- Upper part of a floor post, from which a spring balancer carries a robot's hoses.
- Datum: the floor, on the post's axis.
- The post below is a steel tube with a bore of 27.3 mm. It ends 1,652 mm above the floor and is open at the top.
- The balancer hangs 253 mm out from the axis, from an eye that is welded to both sides of a level stretch 2,240 mm up.
- It pulls with up to 150 N, and the pull varies as the robot moves.
- The balancer needs free space below and around it, so no strut may come from the post.
- Workshop air, some spatter.
- 120 a year.

With no strut allowed, the arm is a bent cantilever: one tube that rises from the post and turns level.

A tube of 27 × 3 mm in S235 slides into the 27.3 mm bore. It reaches down to 1,400 mm, so 252 mm sit inside the post. That length takes the bending moment, and the weld at the post's top only holds the arm in place.

The load gives 150 N × 253 mm = 38 N·m. On a section modulus of 1,225 mm³ that is 31 MPa, low enough for a pull that keeps changing. The arm's own bending lets the hanging point sink by about 2 mm, which a balancer doesn't notice.

One bend of 60 mm radius, a little over twice the diameter, makes the corner without a welded joint. The level stretch ends 265 mm out, 12 mm past the eye's middle, so there is room for its welds on both sides.

The part in CadQuery (millimetres):

```python
"""Post arm."""

import cadquery as cq

POST_D = 27
POST_WALL = 3
POST_BEND_R = 60
POST_PATH = [(0, 1400), (0, 2240), (265, 2240)]

start, corner, end = POST_PATH

path = (
    cq.Workplane("XZ")
    .moveTo(*start)
    .lineTo(corner[0], corner[1] - POST_BEND_R)
    .tangentArcPoint((POST_BEND_R, POST_BEND_R))
    .lineTo(*end)
)

result = (
    cq.Workplane("XY", origin=(start[0], 0, start[1]))
    .circle(POST_D / 2)
    .circle(POST_D / 2 - POST_WALL)
    .sweep(path)
)
```
